- Steadies the root of a fixed underwater forearm where it leaves the vehicle's front bar.
- Datum: the bar's front face and the forearm's axis.
- Forearm: a tube 30 mm across, starting 14 mm from the bar. A metal plug of the same diameter fills the gap; it is screwed to the bar and carries the arm's pull and twist.
- Two M4 button screws, heads 7.6 mm across, clamp tube to plug 19.5 mm from the bar, 35° either side of straight down. They go in after this part is on.
- Bar: 51 mm high, with four M4 countersunk screws from behind on 38 × 36 mm, reaching 8.2 mm in.
- A 4 mm cable leaves the plug to port, close to the bar.
- Somebody may press the claw down with 150 N, 280 mm from the bar.
- Wet; 10 a year.

A metal plug holds the arm, so this part can be a print that props the tube sideways. Length is what helps: the socket runs 79 mm out from the bar, which cuts the free arm from 280 to 201 mm.

The first 53 mm is a 54 × 51 mm block, matching the bar's height and leaving room round the socket for four heat-set M4 inserts. From there it tapers from square to round, down to 34 mm across. That shape prints upright without support. The 30.3 mm bore leaves 0.15 mm round the tube.

Two holes let the clamp screws pass and seat on the tube itself, so no plastic creeps under their heads. They are teardrops, 8.5 mm wide with the point upwards, because a round roof would sag in printing. A slot, 5 mm wide and reaching 10 mm out from the bar, lets the cable out to port. PETG is tough and takes little water.

The part in FreeCAD (millimetres):

```python
"""Arm block. z runs forward from the bar's front face along the forearm's axis, y is up and x points to port."""

import math

import FreeCAD as App
import Part
from FreeCAD import Vector

INSERT = {3: 6, 4: 8, 5: 10}  # length of a heat-set insert, whose hole is 1 over its thread
EDGE = 0.5  # chamfer
SIDES = (1, -1)


def polar(r, degrees):
    return r * math.cos(math.radians(degrees)), r * math.sin(math.radians(degrees))


def grid(a, b):
    return [(sx * a / 2, sy * b / 2) for sx in SIDES for sy in SIDES]


BLOCK = (54, 51, 53)
BLOCK_SCREWS = (38, 36)
CONE_END = 79
CONE_TIP = 34
FOREARM_D = 30
FOREARM_WALL = 2.5  # of the tube before it is bored
PLUG_SCREW_Z = 19.5
PLUG_SCREW_ANGLE = 35  # of the two screws that clamp the forearm to the plug, from straight down
BUTTON_ROOM = (8.5, 2.5)  # diameter and depth for an M4 button head
CLAW_LEAD = 4


def rounded_rectangle(length, width, radius, z):
    """A wire around the z axis, at height z."""
    arcs = []
    for sx, sy, start in ((1, 1, 0), (-1, 1, 90), (-1, -1, 180), (1, -1, 270)):
        center = Vector(sx * (length / 2 - radius), sy * (width / 2 - radius), z)
        arcs.append([center + Vector(*polar(radius, start + turn), 0) for turn in (0, 45, 90)])
    edges = []
    for arc, following in zip(arcs, arcs[1:] + arcs[:1]):
        edges.append(Part.Arc(*arc).toShape())
        edges.append(Part.LineSegment(arc[2], following[0]).toShape())
    return Part.Wire(edges)


def section(*corners):
    """Half the section of a round piece, from corners (r, z)."""
    points = [Vector(r, 0, z) for r, z in corners]
    return Part.Face(Part.makePolygon(points + points[:1]))


block = Part.Face(rounded_rectangle(*BLOCK[:2], 3, 0)).extrude(Vector(0, 0, BLOCK[2]))
cone = Part.makeLoft([
    rounded_rectangle(*BLOCK[:2], 3, BLOCK[2]),
    rounded_rectangle(CONE_TIP, CONE_TIP, CONE_TIP / 2 - EDGE, CONE_END),
], True, True)  # the square blends into the round
block = block.fuse(cone).removeSplitter()

socket, way = FOREARM_D / 2 + 0.15, BUTTON_ROOM[0] / 2
bore = section((0, 0), (socket + EDGE, 0), (socket, EDGE), (socket, CONE_END - EDGE), (socket + EDGE, CONE_END), (0, CONE_END))
block = block.cut(bore.revolve(Vector(0, 0, 0), Vector(0, 0, 1), 360))
block = block.cut(Part.makeBox(BLOCK[0], CLAW_LEAD + 1, 10, Vector(0, -(CLAW_LEAD + 1) / 2, 0)))  # the lead's way out
for x, y in grid(*BLOCK_SCREWS):
    block = block.cut(Part.makeCylinder((4 + 1) / 2, INSERT[4] + 2, Vector(x, y, 0)))

# the plug screws' heads pass through teardrop holes, and seat on the tube
seat = Vector(FOREARM_D / 2 - FOREARM_WALL, 0, PLUG_SCREW_Z)
up, across = polar(way, 45)
left, right = seat + Vector(0, -across, up), seat + Vector(0, across, up)
tip = seat + Vector(0, 0, way * math.sqrt(2))
teardrop = Part.Wire([
    Part.Arc(left, seat - Vector(0, 0, way), right).toShape(),
    Part.LineSegment(right, tip).toShape(),
    Part.LineSegment(tip, left).toShape(),
])
hole = Part.Face(teardrop).extrude(Vector(BLOCK[1] / 2, 0, 0))
for s in SIDES:
    block = block.cut(hole.rotated(Vector(0, 0, 0), Vector(0, 0, 1), 270 + s * PLUG_SCREW_ANGLE))

result = block
Part.show(result)
```
